This is the vacuum housing of a hand-operated right-angle valve, 2,000 a year; levels run along the stem axis from its crossing with the side port, positive towards the handle. It joins vacuum-tight to a knife-edge collar with a Ø38.35 mm socket whose floor is at -57.7, a square-ended side tube (end Ø37.3, bore 34.8) starting 27 mm from the stem axis, and a flange seated at +22 with a Ø55 x 3 mm register and Ø50.8 bore. A Ø47 mm poppet with an O-ring on Ø39.6 mean lands at -18 with up to 3.1 kN and lifts 22.5 mm, a loose bolt ring of bore 38.6, its back at -49.8, must slide at least 12 mm towards the crossing, and the housing holds 1e-9 mbar and bakes at 200 °C.

Barrel, cone and neck are turned from one 304 bar, with no seam between them. The neck is 38.1 mm outside and 34.8 mm inside, entering the collar with 0.25 mm of play.

The side tube sets the barrel's diameter. Its Ø37.4 socket has a flat floor 27 mm out, and a Ø66 barrel reaches √(33² − 18.7²) = 27.2 mm at the socket's edge, so the square end seats all round. The throat behind it is Ø32, which leaves a 1.4 mm ledge inside the tube's bore for a weld made from the vacuum side.

The Ø50.8 chamber clears the poppet by 1.9 mm all round, and its floor is the seat. The 45° cone starts far enough back for the bolt ring to slide 15.5 mm, and leaves 7 mm of metal between its surface and the seat's outer edge. A Ø54.9 x 3 mm spigot centres the flange. The seat is skimmed after welding, to Ra 0.4.

The part in build123d (millimetres):

```python
"""Body. Barrel, cone and the neck of the seat port in one."""

from build123d import *

EDGE = 0.3  # broken edges and lead-ins
SLIP = 0.1  # play of spigots in their sockets
PORT = 62.5  # crossing of the axes to each flange face
BORE, TUBE_D = 34.8, 38.1
TUBE_SETBACK, TUBE_START = 4.8, 27  # ends of the side tube, from the flange face and from the crossing
NECK_D = 37.4
BODY_D, CHAMBER_D = 66, 50.8  # the chamber's diameter
THROAT = 32  # opening behind the side tube
BODY_END, CONE_END = TUBE_SETBACK - PORT, -34.5
CONE_START = CONE_END + (BODY_D - TUBE_D) / 2  # 45 degrees
SEAT, BODY_TOP = -18, 22
SPIGOT_D, SPIGOT_L = 55, 3  # locates the top flange
UP = (Align.CENTER, Align.CENTER, Align.MIN)


def rims(builder, d, *levels):
    """The circular edges of diameter d that lie at these levels."""
    circles = builder.edges().filter_by(GeomType.CIRCLE)
    return [e for e in circles if abs(2 * e.radius - d) < 1e-3 and any(abs(e.arc_center.Z - z) < 1e-3 for z in levels)]


with BuildPart() as body:
    with BuildSketch(Plane.XZ):
        Polygon((BORE / 2, BODY_END), (TUBE_D / 2, BODY_END), (TUBE_D / 2, CONE_END), (BODY_D / 2, CONE_START),
                (BODY_D / 2, BODY_TOP), (BORE / 2, BODY_TOP), align=None)
    revolve(axis=Axis.Z)
    with Locations((0, 0, BODY_TOP)):
        Cylinder((SPIGOT_D - SLIP) / 2, SPIGOT_L, align=UP)
    chamfer(rims(body, SPIGOT_D - SLIP, BODY_TOP + SPIGOT_L), EDGE)
    with Locations((0, 0, SEAT)):  # the chamber's floor is the seat
        Cylinder(CHAMBER_D / 2, PORT, align=UP, mode=Mode.SUBTRACT)
    chamfer(rims(body, BORE, SEAT), EDGE)
    with Locations(Rot(0, 90, 0)):  # side port
        Cylinder(THROAT / 2, PORT, align=UP, mode=Mode.SUBTRACT)
        with Locations((0, 0, TUBE_START)):
            Cylinder(NECK_D / 2, PORT, align=UP, mode=Mode.SUBTRACT)

result = body.part
```
